Coolant spray must not reach the encoder and leads at the back of a servo motor, and the cover that shuts them in also carries two angled connectors and is taken off for repairs. From its front joint face, a 90.94 mm spigot with an O-ring enters 5 mm, M4 threads wait on the diagonals at radius 51.5 mm, the 44 mm encoder reaches 28.2 mm deep, and leads loop to 34 mm deep and, at the sides, to 43.5 mm from the axis. The connectors' 25 mm square feet stand on a flat 50 mm above the axis, centred 20 mm back and 17.5 mm to either side, each with a 15 mm passage and four M2.5 screws on a 19.8 mm square that enter 4 mm; the bay allows 120 mm of width and 75 mm of depth, and the yearly need is 1,000.

At 1,000 a year a casting die would be hard to repay, and the seal's seat and connector faces would need machining anyway. I mill the cover from square aluminium bar in three set-ups and paint its outside. The front joint face, the seat, the M2.5 threads and the faces under the connectors' feet are masked and stay bare: the spigot has only 0.03 mm of play on each side, which a coat of paint would fill, and the bare joint earths the cover, which has the motor's live leads inside.

It is 40 mm long with a 4 mm back, which leaves 36 mm of depth for the leads. The cavity is 88 mm across but flat on top, 39.5 mm above the axis. A fully round one would leave only 6.7 mm of metal at the inner connector screws, whose holes are drilled 8 mm deep; the flat leaves about 2 mm under their points.

The M4 screws go in from the back through 23 mm deep counterbores and stay outside the O-ring. The 91 mm seat has a chamfered mouth to lead the ring in. Underneath, a notch 2.5 mm deep and 1.5 mm high takes a blade to prise the cover off without touching the seal.

The part in build123d (millimetres):

```python
"""Rear cover. The origin is on the axis at the front joint face, with z rearward and y up; sizes named *_Z count from the motor's flange face, 135 further forward."""

from math import radians, tan
from build123d import *

FRAME = 100
LEAD_IN = 0.5
TIE_R = 51.5                        # circle of all body screws
M4_CLEAR = 4.5
FLANGE_T = 10
HOUSING_L = 115
SHIELD_Z = FLANGE_T + HOUSING_L
SHIELD_T = 10
REAR_D = 117
COVER_SEAT_D, COVER_SPIGOT_L = 91, 5
PRY_R, PRY_DEPTH, PRY_GAP = 10, 2.5, 1.5      # notch for a blade under the cover, outside its seal
COVER_Z = SHIELD_Z + SHIELD_T
COVER_L, COVER_BACK = 40, 4
COVER_SEAT_L = COVER_SPIGOT_L + 0.5
ROOM_D, ROOM_TOP, ROOM_CORNER = 88, 39.5, 12
COVER_SINK_D, COVER_SINK_DEPTH = 8.5, 23
PORT_X, PORT_Z, PORT_D = 17.5, 155, 15
PORT_PITCH = 19.8                             # hole pattern of the 25 mm M23 flange
PORT_THREAD, PORT_DRILL = 6, 8
PORT_SCREWS = [(x * PORT_PITCH / 2, y * PORT_PITCH / 2) for x in (-1, 1) for y in (-1, 1)]


def outline(points, plane=Plane.XZ):
    """A closed section; on Plane.XZ its points are (radius, z)."""
    with BuildSketch(plane) as section:
        with BuildLine():
            Polyline(*points, close=True)
        make_face()
    return section.sketch


def frame_section(corner_d, z=0):
    """The square of the frame, its corners turned to corner_d."""
    with BuildSketch(Plane.XY.offset(z)) as section:
        Rectangle(FRAME, FRAME)
        Circle(corner_d / 2, mode=Mode.INTERSECT)
    return section.sketch


def tapped(d, core, thread, drill):
    """Half section of a blind tapped hole that runs from z = 0 down, with the drill's point."""
    return [(0, 0), (d / 2, 0), (d / 2, -thread), (core / 2, -thread), (core / 2, -drill), (0, -drill - core / 2 * tan(radians(20)))]


def tapped_hole(*sizes):
    with BuildPart() as hole:
        revolve(outline(tapped(*sizes)), Axis.Z)
    return hole.part


def cover_room():
    """The cover's cavity, flat on top so that the connectors' screws end in metal."""
    with BuildSketch() as room:
        Circle(ROOM_D / 2)
        with Locations((0, ROOM_TOP)):
            Rectangle(ROOM_D, ROOM_D, align=(Align.CENTER, Align.MIN), mode=Mode.SUBTRACT)
        fillet(room.vertices().group_by(Axis.Y)[-1], ROOM_CORNER)
    return room.sketch


c, seat = LEAD_IN, COVER_SEAT_D / 2
hole = tapped_hole(2.5, 2.05, PORT_THREAD, PORT_DRILL)
with BuildPart() as cover:
    extrude(frame_section(REAR_D), COVER_L)
    chamfer(cover.faces().sort_by(Axis.Z)[-1].edges(), c)
    # spigot seat and cavity
    revolve(outline([(0, 0), (seat + c, 0), (seat, 2 * c), (seat, COVER_SEAT_L), (0, COVER_SEAT_L)]), Axis.Z, mode=Mode.SUBTRACT)
    extrude(cover_room(), COVER_L - COVER_BACK, mode=Mode.SUBTRACT)
    with Locations((0, PRY_DEPTH - FRAME / 2 - PRY_R, 0)):
        Cylinder(PRY_R, PRY_GAP, align=(Align.CENTER, Align.CENTER, Align.MIN), mode=Mode.SUBTRACT)
    with Locations((0, 0, COVER_L)):
        with PolarLocations(TIE_R, 4, 45):
            CounterBoreHole(M4_CLEAR / 2, COVER_SINK_D / 2, COVER_SINK_DEPTH)
    with Locations(*(Plane((x, FRAME / 2, PORT_Z - COVER_Z), x_dir=(1, 0, 0), z_dir=(0, 1, 0)) for x in (-PORT_X, PORT_X))):
        Cylinder(PORT_D / 2, FRAME / 4, align=(Align.CENTER, Align.CENTER, Align.MAX), mode=Mode.SUBTRACT)
        with Locations(*PORT_SCREWS):
            add(hole, mode=Mode.SUBTRACT)

result = cover.part
```
